This part holds a transformer's coil on its steel core and insulates the two from each other.

The core's centre leg is 25.4 mm wide, 41 mm deep and 38.1 mm high. On each side of its width a 12.7 mm window separates it from an outer leg.

The layers of wire with their end tapes need 34.2 mm of height. The coil builds up to 10.9 mm thick where it bows.

On the window floor, holding tabs 0.8 mm thick slide in 8 mm from both core faces after the coil is in place. Varnish may already have narrowed their gap by 0.1 mm.

Four sleeved leads, up to 1.5 mm thick, leave upward at each end of the coil that projects from the core. They are 6 mm apart and start at any depth of the winding.

The coil runs at about 95 C on up to 480 V, and the part must not feed a flame. Tools may have two slides. We need 40,000 a year.

Heat, voltage and flame rating point to PBT-GF30 V0, and the volume to injection moulding. Two slides form the winding channel. The halves of the mould meet in the middle of the bore, which opens toward both ends.

Window width governs. The bore is 25.8 mm and the long walls are 1 mm, thinning to 0.8 mm at the ends through draft. That leaves 11.5 mm to the outer leg. The cheeks reach 11.2 mm, past the bowed coil. With 1.5 mm walls they could reach only 10.7 mm, and the coil would stand proud.

Over the cheeks the bobbin is 36.7 mm high, with 34.3 mm between them. Four ribs 1.1 mm high lift it over the tabs with 0.3 mm of play, and another 0.3 mm remains at the top of the window. The ribs stand 8 mm from the middle, clear of the tabs' ends.

Eight slots, 1.6 mm wide, run from the upper cheek's edges almost to the tube, so a lead from any layer is laid in sideways.

The part in FreeCAD (millimetres):

```python
"""Bobbin."""

from math import radians, tan

import FreeCAD as App
import Part
from FreeCAD import Vector

RIB_DRAFT = tan(radians(0.6))  # the bore, the tube's end walls and the cheeks' inner faces
CORE_W = 76.2
STACK = 41
LEG = CORE_W / 6  # outer legs, yokes and windows
TONGUE = 2 * LEG
STACK_PLAY, TONGUE_PLAY, TUBE_L, TUBE_W, TUBE_R = 0.6, 0.4, 44.4, 27.8, 1
BOBBIN_H, CHEEK_T, CHEEK_REACH = 36.7, 1.2, 11.2  # the cheeks stand beyond the coil even where it bows by a tenth
STAND_PITCH, STAND_L, STAND_T, STAND_H = 16, 48, 1, 1.1
LEAD_PITCH = 6
LEAD_SLOT = 1.6
POLES = 4


def prism(points, direction):
    """The closed polygon through points, extruded along direction."""
    return Part.Face(Part.makePolygon(points + points[:1])).extrude(direction)


def coil_room(build):
    """The bobbin's plan at that build, over its whole height."""
    length, width = TUBE_L + 2 * build, TUBE_W + 2 * build
    blank = Part.makeBox(length, width, BOBBIN_H, Vector(-length / 2, -width / 2, 0))
    corners = [e for e in blank.Edges if e.BoundBox.ZLength > BOBBIN_H / 2]
    return blank.makeFillet(TUBE_R + build, corners)


def winding_channel(reach):
    """The room between the bobbin's cheeks, which opens toward both sides for draft."""
    low = CHEEK_T - reach * RIB_DRAFT
    profile = [(0, CHEEK_T), (reach, low), (reach, BOBBIN_H - low), (0, BOBBIN_H - CHEEK_T),
               (-reach, BOBBIN_H - low), (-reach, low)]
    return prism([Vector(-reach, v, w) for v, w in profile], Vector(2 * reach, 0, 0))


def cheeks():
    return coil_room(CHEEK_REACH).cut(winding_channel(TUBE_L))


def bobbin_bore():
    sections = []
    for z in (-STAND_H, BOBBIN_H / 2, BOBBIN_H):
        draft = 2 * abs(z - BOBBIN_H / 2) * RIB_DRAFT
        u = (STACK + STACK_PLAY + draft) / 2
        v = (TONGUE + TONGUE_PLAY + draft) / 2
        sections.append(Part.makePolygon([Vector(-u, -v, z), Vector(u, -v, z), Vector(u, v, z),
                                          Vector(-u, v, z), Vector(-u, -v, z)]))
    return Part.makeLoft(sections, True, True)  # solid, ruled


def lead_slots():
    """The slots at both ends, open toward the cheek's edge."""
    slots = []
    start = TUBE_L / 2 + LEAD_SLOT / 8 + LEAD_SLOT / 2  # centre of the round end
    z = BOBBIN_H - CHEEK_T
    for i in range(POLES):
        v = (i - (POLES - 1) / 2) * LEAD_PITCH
        slot = Part.makeBox(CHEEK_REACH, LEAD_SLOT, CHEEK_T, Vector(start, v - LEAD_SLOT / 2, z))
        slot = slot.fuse(Part.makeCylinder(LEAD_SLOT / 2, CHEEK_T, Vector(start, v, z))).removeSplitter()
        slots += [slot, slot.rotated(Vector(0, 0, 0), Vector(0, 0, 1), 180)]
    return slots


x, y = TUBE_L / 2, TUBE_W / 2
end = [(x - y * RIB_DRAFT, -y), (x, 0), (x - y * RIB_DRAFT, y)]

# tube
tube = prism([Vector(u, v, 0) for u, v in end + [(-u, -v) for u, v in end]], Vector(0, 0, BOBBIN_H))
tube = tube.makeFillet(TUBE_R, [e for e in tube.Edges
                                if e.BoundBox.ZLength > BOBBIN_H / 2 and abs(e.CenterOfMass.y) > y / 2])

# ribs, on the floor of the core's windows
ribs = [Part.makeBox(STAND_T, STAND_L, STAND_H, Vector(u - STAND_T / 2, -STAND_L / 2, -STAND_H))
        for u in (-STAND_PITCH / 2, STAND_PITCH / 2)]

bobbin = tube.multiFuse(cheeks().Solids + ribs).removeSplitter()
bobbin = bobbin.cut(bobbin_bore())
bobbin = bobbin.cut(lead_slots())  # lead slots in the upper cheek

result = bobbin
Part.show(result)
```
